- Carries a drive wheel of a toy robot and turns it from the last gear.
- All places are measured from the axle's inner end.
- Plastic bearings, 2.15 mm bore: on the robot's left from 0 to 1.65 and from 14.3 to 17.6, on its right from 0 to 3.1 and from 15.75 to 17.6.
- The gear, 6 mm long with a 1.98 mm bore, is pressed on from the inner end and must stop with its outer face at 11.7.
- The wheel has a blind bore of 1.98 mm, 5.9 deep, and starts at 18.1. It is pressed on last, until the axle meets the bore's floor.
- Torque: 16 mN m running, 29 at a stall, in both directions.
- Wheel load 1.4 N at 21.3. Greased, indoors.
- 200,000 a year are needed.

Both plastic bores are pressed on, so the axle must grip them without a key and must stop the gear at the right place. I take 2 mm steel wire, 18.1 + 5.9 = 24 mm long.

At a stall the shear stress is 16 x 29 / (π x 2³) = 18 MPa. The wheel's load, at most 5.3 mm beyond the middle of the outer bearing, adds 1.4 x 5.3 / 0.785 = 9 MPa of bending. Soft steel carries both easily.

A collar, 2.8 across and 0.8 wide, starts at 11.7 and stops the gear there. Turning it would mean cutting the whole length down from thicker bar. At 200,000 a year I upset it from the wire in a heading machine, in a steel made for that.

Knurls under gear and wheel bite into the plastic and carry the torque. A smooth axle would grip both bores by only 0.02 mm, which plastic loses as it creeps. So I give it straight knurls of 16 ridges, from 6.1 to 10.9 and from 18.6 to 23.4, 2.08 ± 0.02 across. They bite 0.05 deep into the 1.98 bores and still pass through the 2.15 bearings. At a stall they press on the plastic with 29 / (1 x 16 x 0.05 x 4.8) = 8 MPa, which the nylon gear and the ABS wheel carry. The knurls are rolled after the heading, which raises the ridges out of grooves 0.13 deep. The grooves leave a core of 1.82 mm, where a stall's shear stress is 16 x 29 / (π x 1.82³) = 24 MPa, still little for soft steel. The parts that run in the bearings stay smooth. Both ends are chamfered by 0.2 so that they enter the bores without shaving them.

CAD program (FreeCAD, mm):

```python
"""Axle. Its collar stops the gear, and its knurls carry the torque from gear to wheel."""

import FreeCAD as App
import Part
from FreeCAD import Vector

AXLE_D = 2
CASE_X = 40.5
CASE_HALF = 8.9
GEAR_TOP = 3
AXLE_LENGTH = 24
AXLE_X = CASE_X - CASE_HALF + 0.2
AXLE_COLLAR_D = 2.8
AXLE_COLLAR_W = 0.8
AXLE_COLLAR = CASE_X + GEAR_TOP - AXLE_X
PIN_CHAMFER = 0.2
AXLE_KNURLS = [(6.1, 10.9), (18.6, 23.4)]  # under gear and wheel
KNURL_D = 2.08
KNURL_RIDGES = 16
KNURL_DEPTH = 0.13


def pointed_wire(length):
    wire = Part.makeCylinder(AXLE_D / 2, length)
    rims = [e for e in wire.Edges if isinstance(e.Curve, Part.Circle)]
    return wire.makeChamfer(PIN_CHAMFER, rims)


axle = pointed_wire(AXLE_LENGTH)
collar = Part.makeCylinder(AXLE_COLLAR_D / 2, AXLE_COLLAR_W, Vector(0, 0, AXLE_COLLAR))
axle = axle.fuse(collar).removeSplitter()

# Rolled knurls: the ridges stand above the wire, with V grooves between them
for start, end in AXLE_KNURLS:
    knurl = Part.makeCylinder(KNURL_D / 2, end - start, Vector(0, 0, start))
    axle = axle.fuse(knurl).removeSplitter()

    r = KNURL_D / 2
    profile = Part.makePolygon([
        Vector(r + KNURL_DEPTH, 0, start),
        Vector(r, KNURL_DEPTH, start),
        Vector(r - KNURL_DEPTH, 0, start),
        Vector(r, -KNURL_DEPTH, start),
        Vector(r + KNURL_DEPTH, 0, start),
    ])
    groove = Part.Face(profile).extrude(Vector(0, 0, end - start))
    grooves = [
        groove.rotated(Vector(0, 0, 0), Vector(0, 0, 1), i * 360 / KNURL_RIDGES)
        for i in range(KNURL_RIDGES)
    ]
    axle = axle.cut(grooves)

result = axle
Part.show(result)
```
